A piston is wanted for the counterbalance cylinder of a robot arm, 800 a year. It runs in a honed steel bore of 63 mm with oil at up to 220 bar on the rod's side and vented air on the other, so the oil tries to pull it off the rod with 46 kN. The rod is 36 mm thick and ends in a shoulder with an M24 × 2 stud 30 mm long; a 2 mm O-ring sits in the rod 4 mm before that shoulder. The bought piston seal is 63 × 55 × 5 mm. Rod and piston are assembled outside the barrel, and the piston must be tightened from its vented face.

Cast iron slides well on a honed steel bore, so the piston needs no guide rings. It is turned to 62.9 mm, 0.1 mm under the bore, and is 38 mm long so that it stays straight.

That length also holds the joint to the rod. The first 8 mm are bored to 36 mm and slip over the rod's end and its O-ring, which closes the leak path along the thread. The other 30 mm are threaded M24 × 2. About 24 mm of full thread carry the pull, so the mean shear is 46,000 / (π × 24 × 24) = 25 MPa.

The seal's groove has a 55 mm root and is 6 mm wide, in the middle of the length. In the vented face, two 5 mm holes, 52 mm apart, take a pin spanner. They are 7 mm deep and end well before the groove. Both outer edges are chamfered to enter the bore.

CAD program (build123d, mm):

```python
"""Piston."""

import math
from collections import namedtuple
from types import SimpleNamespace as Sizes
from build123d import *

LEAD_IN = 1  # chamfer of seats and spigots
PITCH = {3: 0.5, 4: 0.7, 5: 0.8, 6: 1, 8: 1.25, 10: 1.5, 12: 1.75, 16: 2, 20: 2.5, 24: 3}
DRILL_POINT = 118
CUT = Mode.SUBTRACT
Holes = namedtuple("Holes", "at points d depth kind sink pitch drilled", defaults=("clear", None, None, None))
Seat = namedtuple("Seat", "at d depth")  # a bored seat with a lead-in


def polar(radius, angle):
    return radius * math.cos(math.radians(angle)), radius * math.sin(math.radians(angle))


def circle_of(d, count, first=0):
    return [polar(d / 2, first + 360 * k / count) for k in range(count)]


def plus_z(z, x=0, y=0):
    return Plane((x, y, z), (1, 0, 0), (0, 0, 1))


def minus_z(z, x=0, y=0):
    return Plane((x, y, z), (1, 0, 0), (0, 0, -1))


PIN_D = 40
BALANCER = Sizes(plane=255, bore=63, barrel=80, rod=36, bearing=(PIN_D, 68, 38), rear_eye=(130, 84, 56), rod_eye=(96, 72, 44), stud=(24, 2, 30), cap=12, cap_thread=(68, 2, 18), spanner=circle_of(52, 2, 90), barrel_to=440, weld_relief=(63.6, 20), lead_in=(65.8, 4), bar=220,
                 head_from=430, head_length=60, head_d=100, head_arm=(256, 44), arm_length=36, chamber=(52, 26), gland=(46, 52), channel=(19, 10.5), accumulator=(125, 150, 106), port=18, service=72, plug=12,
                 piston=38, piston_seal=(55, 6), socket=8, cord=2, rod_length=371, bush=18, seal=7, spacer=48, bellows=64)


def outline(points, at=Plane.XY):
    """A face through corners (x, y) or (x, y, radius)."""
    face = Face(Wire.make_polygon([p[:2] for p in points]))
    for x, y, radius in (p for p in points if len(p) > 2):
        face = face.fillet_2d(radius, [face.vertices().sort_by_distance((x, y, 0))[0]])
    return at * (face if face.normal_at().Z > 0 else -face)


def turned(profile, at=Plane.XY, mode=Mode.ADD):
    """Revolves a profile of (radius, height) about the normal of `at`."""
    revolve(outline(profile, Plane(at.origin, at.x_dir, -at.y_dir)), Axis(at.origin, at.z_dir), mode=mode)


def tube_profile(bore, d, start, end):
    return [(bore / 2, start), (d / 2, start), (d / 2, end), (bore / 2, end)]


def pitch_of(holes):
    return holes.pitch or PITCH[holes.d]


def drill_of(holes):
    """The drill for these holes, and how deep its full diameter goes."""
    if "tap" in holes.kind:
        return round(holes.d - pitch_of(holes) + 0.01, 1), holes.drilled or holes.depth + (3 * pitch_of(holes) if holes.kind == "tap" else 0)
    return (holes.d - 0.3, holes.depth + 2) if holes.kind == "ream" else (holes.d, holes.depth)


def drill_holes(*groups):
    tools = []
    for holes in groups:
        drill, deep = drill_of(holes)
        sink, sunk = holes.sink or (holes.d, 0)
        profile = [(0, 0), (sink / 2, 0), (sink / 2, -sunk), (holes.d / 2, -sunk), (holes.d / 2, -holes.depth)]
        if holes.kind in ("clear", "tap through"):
            profile += [(0, -holes.depth)]
        else:
            profile += [(drill / 2, -holes.depth), (drill / 2, -deep), (0, -deep - drill / 2 / math.tan(math.radians(DRILL_POINT / 2)))]
        tool = Solid.revolve(outline(list(dict.fromkeys(profile)), Plane.XZ), 360, Axis.Z)
        tools += [holes.at.location * Pos(*point) * tool for point in holes.points]
    add(tools, mode=CUT)


def bore_seats(*seats):
    for at, d, depth in seats:
        turned([(0, 0), (d / 2 + LEAD_IN, 0), (d / 2, -LEAD_IN), (d / 2, -depth), (0, -depth)], at, CUT)


PISTON_HOLES = Holes(minus_z(0), BALANCER.spanner, 5, 7, "blind")  # for the pin spanner, in the vented face at z = 0

b = BALANCER
r = b.bore / 2 - 0.05
with BuildPart() as piston:
    turned([(b.stud[0] / 2, 0), (r - 1, 0), (r, 2), (r, b.piston - 2), (r - 1, b.piston), (b.stud[0] / 2, b.piston)])
    bore_seats(Seat(plus_z(b.piston), b.rod, b.socket))
    drill_holes(PISTON_HOLES)
    turned(tube_profile(b.piston_seal[0], b.bore, (b.piston - b.piston_seal[1]) / 2, (b.piston + b.piston_seal[1]) / 2), mode=CUT)

result = piston.part
```
